- Keeps dirt off a grease nipple between services. A gloved hand opens and shuts it, and it must not get lost while open.
- Heights are from the underside of the nipple's hexagon:
  - hexagon 8 mm across flats, 0 to 1.5 mm
  - neck 4.6 mm across, 3.3 to 4.3 mm
  - head 6.5 mm across, 5.6 to 6.3 mm
  - top at 8.2 mm
  - M6 thread below 0
- The iron surface lies 1.5 mm below the hexagon once the nipple is tight. It is the outside of a ring of 30 mm radius, so it falls away beside the nipple: 10 mm out, round the ring, it lies 3.2 mm below the hexagon. Nothing may be clamped there, because the taper thread has to seal.
- Dust, splashes, sunlight and grease, −20 to 80 °C.
- 200,000 a year, at the lowest cost.

Cap, tether and anchoring eye are one LDPE moulding. LDPE is soft enough to snap over a metal head and to fold many times. Plain LDPE turns brittle in sunlight and the tether would then crack, so the grade must have a UV stabiliser.

The cap's bore has a bead 6.1 mm across that sits under the 6.5 mm head. Passing the head stretches it by about 6%, which LDPE takes, and the same give lets the bead strip off the mould's core. The top is 0.9 mm thick and the side wall 1.0 to 1.1 mm, and the inside leaves 0.2 mm above the nipple.

The eye goes over the thread before the nipple is screwed in. It is 1.1 mm thick in a 1.5 mm gap, so it stays loose, and the 8 mm hexagon stops it coming off. The tether is 1.4 mm thick and loops out to one side. At its outermost point it thins to a 0.5 mm web, so it folds there.

The part in CadQuery (millimetres):

```python
"""Dust cap."""

import cadquery as cq

hex_flats = 8
head_d = 6.5
head_z = 6
cap_d, cap_rim, cap_top, cap_wall, cap_lip, eye_d, eye_t, eye_lug = 8.3, 1.6, 9.3, 0.9, 0.3, 10.4, 1.1, 1.2
tether_d = 1.4
tether_reach = 9.6
fold_x = 11.2
fold_z = 0.7
fold_t = 0.5


def cap_room():
    """The eye's hole and the cap's inside, with the bead that snaps under the nipple's head."""
    r = head_d / 2
    section = (
        cq.Sketch()
        .polygon([(0, -eye_t), (r - 0.05, -eye_t), (r - 0.19, head_z - 0.7), (r - 0.04, head_z - 0.45),
                  (r - 0.07, cap_top - cap_wall), (0, cap_top - cap_wall), (0, -eye_t)])
        .vertices(">(1,1,0)")
        .fillet(0.5)
    )
    return cq.Workplane("XZ").placeSketch(section).revolve(360, (0, 0, 0), (0, 1, 0))


section = (
    cq.Sketch()
    .polygon([(0, cap_rim - 0.1), (cap_d / 2 + cap_lip, cap_rim), (cap_d / 2 + cap_lip, cap_rim + cap_lip),
              (cap_d / 2 + 0.1, cap_rim + 2 * cap_lip), (cap_d / 2, cap_top - 0.1), (0, cap_top), (0, cap_rim - 0.1)])
    .vertices(">>Y[-2]")
    .fillet(cap_wall)
)
cap = cq.Workplane("XZ").placeSketch(section).revolve(360, (0, 0, 0), (0, 1, 0))

eye = (
    cq.Workplane("XZ")
    .polyline([(0, -eye_t), (eye_d / 2, -eye_t), (eye_d / 2, -0.1), (hex_flats / 2, 0), (0, 0)])
    .close()
    .revolve(360, (0, 0, 0), (0, 1, 0))
)

tether = (
    cq.Workplane("XZ")
    .spline([(-cap_d / 2 + 0.5, cap_rim + 0.9), (-7, cap_rim + 0.5), (-tether_reach, cap_rim + 0.3), (-fold_x, fold_z),
             (-tether_reach, -1), (-7.5, -0.4), (-eye_d / 2 + 0.7, -0.2)], tangents=[(-1, 0), (1, 0)])
    .val()
)
fold_point = cq.Vector(-fold_x, 0, fold_z)
fold = min((i / 10000 for i in range(10001)), key=lambda t: (tether.positionAt(t) - fold_point).Length)
cord_sections = [
    cq.Workplane(cq.Plane(tether.positionAt(along), (0, 1, 0), tether.tangentAt(along)))  # the cord thins to a web where it folds
    .ellipse(tether_d / 2 + 0.05, thickness / 2)
    .val()
    for along, thickness in ((0, tether_d), (fold - 0.25, tether_d), (fold - 0.05, fold_t), (fold + 0.05, fold_t), (fold + 0.25, tether_d), (1, tether_d))
]
cord = cq.Solid.sweep_multi(cord_sections, tether)

# the tether flares into the cap
flare = cq.Solid.makeCone(1.25, tether_d / 2 - 0.2, 2.4, cq.Vector(0, 0, -1.2)).moved(
    cq.Location((-cap_d / 2 - 0.3, 0, cap_rim + 1.1), (0, -105, 0))
)
# lug on the eye
lug = cq.Solid.makeCone(0.49, 0.4, 2 * eye_lug, cq.Vector(eye_d / 2 - eye_lug, 0, -eye_t / 2), cq.Vector(1, 0, 0))

result = cap.union(eye).union(cord).union(flare).union(lug).cut(cap_room())
```
